The power cable of a servo motor leaves through the top of its aluminium frame, and the exit must keep out dust and water jets to IP55. Your part presses a rubber bush on to the cable and guides the cable upward.

Take the frame's flat top as datum, with the centre of its 8 mm cable hole as origin. The cable's jacket is 6.2 mm in diameter. The bush stands on the frame round the hole. It is 6.5 mm high when free, 10 mm across at the bottom and 8.9 mm at the top, and it needs about a tenth of its height in squeeze.

The flat is 44 mm wide across the shaft, and the frame ends 7 mm behind the hole's centre, where the rear bracket begins. Another cable's boot begins 14.5 mm behind the hole. Two M2.5 holes are tapped right through the frame's wall, 9.6 mm either side of the cable hole across the shaft; thread lock seals their screws, and joint sealant goes under the part. Nothing may stand more than 21.5 mm above the flat. The frame gets warm; air is 0 to 40 °C. Plan for 30,000 a year.

The seal depends on how far the bush is squeezed, so the part's own depth should set that, not the fitter's hand. The seat for the bush is 5.8 mm deep. When the foot meets the frame, the 6.5 mm bush has lost 0.7 mm of height and bulges against jacket and seat.

I mould it in PBT-GF30, which is stiff enough to keep up the pressure on a warm frame. The foot is 25 × 14 mm and 6.5 mm high, with a screw 9.6 mm either side of the cable. Four pockets from below keep its walls thin and even, so the top does not sink.

A round neck rises to 16 mm and guides the jacket.  Its bore is narrowest just above the bush, at 6.8 mm, and widens to 7.8 mm at the mouth. Below that ledge the seat widens downward, so two core pins meet there and a plain two-plate mould will do.

The part in build123d (millimetres):

```python
"""Lead outlet."""

from build123d import *

UP = (Align.CENTER, Align.CENTER, Align.MIN)
CUT = Mode.SUBTRACT
DRAFT = 1
M25_HOLE = 2.8
OUTLET = (25, 14, 6.5)
OUTLET_NECK_D = 13.6
OUTLET_STEP = 11
OUTLET_H = 16
OUTLET_SCREW_X = 9.6
BUSH_D = 10
BUSH_SEAT = 5.8
POWER_D = 6.2


def turned(*corners):
    """A solid of revolution from (diameter, z) corners; a third number rounds that corner."""
    with BuildPart() as solid:
        with BuildSketch(Plane.XZ) as section:
            with BuildLine():
                Polyline(*[(c[0] / 2, c[1]) for c in corners], close=True)
            make_face()
            for d, z, radius in (c for c in corners if len(c) == 3):
                fillet(section.vertices().sort_by_distance((d / 2, z))[0], radius)
        revolve(axis=Axis.Z)
    return solid.part


length, width, height = OUTLET
with BuildPart() as outlet:
    with BuildSketch():
        RectangleRounded(length, width, 1.5)
    extrude(amount=height, taper=DRAFT)
    fillet(outlet.edges().group_by(Axis.Z)[-1], 0.3)
    add(turned((0, 0), (OUTLET_NECK_D, 0), (OUTLET_NECK_D - 0.3, OUTLET_STEP), (OUTLET_NECK_D - 1.1, OUTLET_STEP),
               (OUTLET_NECK_D - 1.3, OUTLET_H, 2), (0, OUTLET_H)))
    add(turned((0, 0), (BUSH_D, 0), (BUSH_D - 1, BUSH_SEAT), (POWER_D + 0.6, BUSH_SEAT),
               (POWER_D + 1.6, OUTLET_H), (0, OUTLET_H)), mode=CUT)  # the cone closes the bush on the jacket
    with GridLocations(2 * OUTLET_SCREW_X, 0, 2, 1):
        Cone(M25_HOLE / 2 + 0.1, M25_HOLE / 2, height, align=UP, mode=CUT)
    with BuildSketch():  # cored from below
        with GridLocations(16.6, 8.2, 2, 2):
            SlotOverall(5.5, 2.4)
    extrude(amount=height - 2, taper=DRAFT, mode=CUT)

result = outlet.part
```
